When a robot torch hits something, its sprung steel flange tips on its rim inside an aluminium sensor housing. The rim needs a seat that it can't dent.

- Housing: a counterbore 31 mm across and 4 mm deep. Its floor is open to a 21 mm hole, whose edge stops the flange's stem at the end of the tilt.
- The seat's face must be level with the counterbore's mouth.
- Flange: hardened, 30.6 mm across, 0.2 mm off the seat at rest. Its stem is 16 mm, with a 1 mm fillet, and passes through.
- Load: about 410 N at the start of a tilt and 570 N at 10 degrees, all on one point of the rim.
- The seat must stay put without screws.
- One per torch, 400 torches a year.

A point load of 570 N from a hard rim would mark aluminium at the first knock, and the trip force would then drift. The seat is therefore a separate ring of 100Cr6, turned, hardened and ground.

It is 4 mm thick, as deep as the counterbore, so its face is level with the mouth. The load pushes it against the counterbore's floor. A press fit, 31.04 mm in 31, is enough to keep it there.

The rim lands at a radius of 15.3 mm. On that side the outer edge has no chamfer, so the flat face reaches past the rim to 15.5 mm. The other outer edge has a 0.5 mm lead-in for pressing.

The 22 mm bore is wider than the 21 mm hole behind it, so the ring does not take over as the stem's stop. It also clears the stem's fillet.

The part in build123d (millimetres):

```python
"""Seat ring."""

from build123d import *

LEAD = 0.5
PRESS = 0.02
SEAT_D = 31
SEAT_T = 4
SEAT_BORE = 22


def half_section(axis, *corners):
    """The sketch of a turned piece from corners (station, diameter) or (station, diameter, chamfer)."""
    spots, points = [Vector(c[0], c[1] / 2) for c in corners], []
    for k, corner in enumerate(corners):
        beside = (spots[k - 1], spots[(k + 1) % len(spots)])
        points += [spots[k] + (other - spots[k]).normalized() * corner[2] for other in beside] if len(corner) > 2 else [spots[k]]
    return {"X": Plane.XY, "Y": Plane.YZ, "Z": Plane.ZX}[axis] * Face(Wire.make_polygon(points))


with BuildPart() as part:
    revolve(half_section("X", (0, SEAT_BORE, LEAD), (0, SEAT_D + 2 * PRESS), (SEAT_T, SEAT_D + 2 * PRESS, LEAD), (SEAT_T, SEAT_BORE, LEAD)), Axis.X)

result = part.part
```
